A humanoid robot's 4.3 kg battery slides sideways into its trunk. One of these parts at each end keeps it there.

Datum: the point midway between the two threads in the battery's end face; y runs forward, z up.

- The battery has M4 threads at y ±44, z 0.
- The trunk's two plates end level with the battery. Each is 6 mm thick, with its middle at y ±65 and an M3 thread there at z 0.
- In a stumble the battery pushes outward with three times its weight, 130 N.
- The battery's button and charging socket reach up to z −20 and stay free.
- The part goes in through an opening in the outer cover. It is 137.7 mm wide at z −11, 139.2 at z 0 and 140.7 at z 11.
- The same part serves both ends: 60 a year.

All four threads lie on one line, so a flat strip does the job: 3 mm 6061 sheet, cut by laser with its holes and not bent. It is the same either way round, which lets one piece serve both ends.

Each battery screw pushes with 65 N, 21 mm from its plate. That bends the strip by 65 × 21 = 1,365 N·mm. At the 4.5 mm hole the section is 17.5 × 3, so the stress is 52 MPa, far below yield.

The 22 mm height ends 9 mm above the button and socket. The length of 138 puts 4 mm beyond the middle of each M3 hole. With corners of 4 mm radius it just passes the narrowing opening.

CAD program (FreeCAD, mm):

```python
"""Battery bar, drawn in place at the trunk's right end: the datum lies at x 132, y 0, z 239, and x points outward."""

import FreeCAD as App
import Part
from FreeCAD import Vector

CLEARANCE = {2: 2.4, 3: 3.4, 4: 4.5, 5: 5.5, 6: 6.6}
TORSO_Y, TORSO_PLATE = 62, 6  # inner faces and thickness of the front and back plate
TORSO_OUTLINE = [(68, 0), (72, 28), (132, 140), (132, 330), (119, 376), (78, 425)]
BATTERY_BAR = (228, 250, 3)  # z from, z to, thickness
X = Vector(1, 0, 0)
SIDES = (1, -1)


def clear(size, y):
    """Clearance holes through what the screws clamp."""
    z = sum(BATTERY_BAR[:2]) / 2
    return [Part.makeCylinder(CLEARANCE[size] / 2, BATTERY_BAR[2], Vector(EDGE_X, y * t, z), X) for t in SIDES]


PLATE_Y, EDGE_X = TORSO_Y + TORSO_PLATE, TORSO_OUTLINE[2][0]
TORSO_MID = TORSO_Y + TORSO_PLATE / 2
BAR_SCREWS = (3, TORSO_MID)  # size, distance from the middle
PACK_SCREWS = (4, 44)

bar = Part.makeBox(BATTERY_BAR[2], 2 * (PLATE_Y + 1), BATTERY_BAR[1] - BATTERY_BAR[0], Vector(EDGE_X, -PLATE_Y - 1, BATTERY_BAR[0]))
bar = bar.makeFillet(4, [e for e in bar.Edges if e.BoundBox.XLength > BATTERY_BAR[2] / 2])
for screws in (BAR_SCREWS, PACK_SCREWS):
    for hole in clear(*screws):
        bar = bar.cut(hole)

result = bar
Part.show(result)
```
